The rear bolts of a floor-standing band saw land near the middle of its stand's sheet top, where the sheet alone would sag. A stiffener is needed under that line.
- It lies against the flat underside of the top, which is 2 mm DC01 sheet and flat for 490 mm along the bolt line.
- Two M8 bolts come down through 9 mm holes in the top, 138 mm either side of the middle. Their flange nuts, 17.9 mm across, tighten from below.
- As the worst case, the whole weight bears on the top at these two bolts: 95 kg of saw and 25 kg of work, 1,180 N.
- The top is coated after the stiffener has been fitted.
- 3,000 a year, for use indoors.

At each of the two bolts up to 590 N bears on thin sheet, far from the skirt that supports it. The stiffener must add depth under that line without adding much metal.

I fold it from 2 mm DC01 into a channel 50 mm wide, 25 mm high and 476 mm long. A flat strip of that width has a second moment of 50 x 2³ / 12 = 33 mm⁴. With the two legs turned down it is about 11,600 mm⁴. Laser cutting and two folds need no tool of their own.

The back lies flat under the top and is welded to it. Being the same steel and thickness as the top, it spot-welds readily, and both are coated together. The legs point down, so the nuts sit between them with 46 mm of width for a socket. The bolt holes are 10 mm, 1 mm larger than those in the top, so a small error in welding doesn't block a bolt.

CAD program (CadQuery, mm):

```python
"""Stand stiffener. A channel under the top that takes the saw's rear bolts; its back lies on z = 0"""

import cadquery as cq

SIDES = (1, -1)
TOP_T = 2
STIFFENER_L, STIFFENER_W, STIFFENER_H = 476, 50, 25
SAW_FOOT_X = 138
SAW_BOLT_HOLE = 9

channel = (
    cq.Workplane("XY", origin=(0, 0, -STIFFENER_H))
    .box(STIFFENER_L, STIFFENER_W, STIFFENER_H, centered=(True, True, False))
    .edges("|X and >Z")
    .fillet(2 * TOP_T)
)
inside = (
    cq.Workplane("XY", origin=(0, 0, -STIFFENER_H))
    .box(STIFFENER_L, STIFFENER_W - 2 * TOP_T, STIFFENER_H - TOP_T, centered=(True, True, False))
    .edges("|X and >Z")
    .fillet(TOP_T)
)

stiffener = (
    channel.cut(inside)
    .faces(">Z")
    .workplane(origin=(0, 0, 0))
    .pushPoints([(hand * SAW_FOOT_X, 0) for hand in SIDES])
    .hole(SAW_BOLT_HOLE + 1, TOP_T)
)

result = stiffener
```
